- The thumb presses this part to free a grinder's head for washing; it moves 5 mm down against up to 16.5 N.
- Datum: the tip of the upright steel stem that it drives. The stem is 3.04 mm thick and 10 mm wide, with barbs 10.6 mm across between 1.3 and 3.7 mm below the tip.
- It passes a hole in the housing's top, 12.6 × 22.6 mm with 1.8 mm corners. The hole's centre is 1.7 mm behind the stem's.
- The housing's outer surface is 11.3 mm below the tip, and its wall is 2.5 mm thick.
- It goes on from above, once the stem is in place, and must stay on when lifted.
- Wet, greasy fingers. Yearly need: 100,000.

Two things matter here: a sure grip on the stem, and a cap that never sinks into its hole. The top stands 2 mm above the stem's tip, so 13.3 mm above the housing, and still 8.3 mm when pressed. It is arched to a 14 mm radius. Its ends lie 5.1 mm lower, and so stay 3 mm proud at full travel.

The cap is 12 × 22 mm at its skirt, with 0.3 mm of play a side. The skirt reaches 14.5 mm below the tip, past the wall's inner face, so the hole guides it at rest.

It is an ABS moulding with 1.6 mm walls and 0.8° of draft. Inside, a 9 mm deep socket with a pocket of 2.98 × 9.94 mm is pressed on the stem; it is slightly tight, and the barbs bite into it. The pocket widens below its first 4 mm, which makes it easy to start.

The part in CadQuery (millimetres):

```python
"""Release button. Its origin is the tip of the lock slide's stem."""

import math

import cadquery as cq

AXIS_Z = 163  # height of the auger
TOP = 222.5
BUTTON = (12, 22)
BUTTON_X = 25.5
BUTTON_TOP = 234
SLIDE_T = 3.04
SLIDE_AT = 22.25
STEM_W = 10
STEM_TOP = 69
SLIDE_MID = SLIDE_AT + SLIDE_T / 2


def rounded(width, height, radius):
    return cq.Sketch().rect(width, height).vertices().fillet(radius)


top, skirt = BUTTON_TOP - AXIS_Z - STEM_TOP, TOP - 5 - AXIS_Z - STEM_TOP
forms = []
for inset in (0, 1.6):
    r = 14 - inset
    arch = (  # the arched top
        cq.Workplane("YZ", origin=(0, 0, top - 14))
        .moveTo(-r, -40)
        .lineTo(-r, 0)
        .threePointArc((0, r), (r, 0))
        .lineTo(r, -40)
        .close()
        .extrude(10, both=True)
    )
    form = (
        cq.Workplane("XY", origin=(BUTTON_X - SLIDE_MID, 0, skirt))
        .placeSketch(rounded(BUTTON[0] - 2 * inset, BUTTON[1] - 2 * inset, 2.2 - inset))
        .extrude(top - skirt + 1, taper=0.8)
        .intersect(arch)
    )
    forms.append(form)

socket = (  # grips the stem
    cq.Workplane("XY", origin=(0, 0, -9))
    .placeSketch(rounded(SLIDE_T + 2.6, STEM_W + 2.6, 1))
    .extrude(9 + top, taper=-0.6)
    .intersect(forms[0])
)

slot = (SLIDE_T - 0.06, STEM_W - 0.06)
flare = 2 * 6 * math.tan(math.radians(0.8))
mouth = (
    cq.Workplane("XY", origin=(0, 0, -4))
    .rect(*slot)
    .workplane(offset=-6)
    .rect(slot[0] + flare, slot[1] + flare)
    .loft(ruled=True)
)
button = (
    forms[0]
    .cut(forms[1])
    .union(socket)
    .cut(cq.Workplane("XY").rect(*slot).extrude(-4))
    .cut(mouth)
)

result = button
```
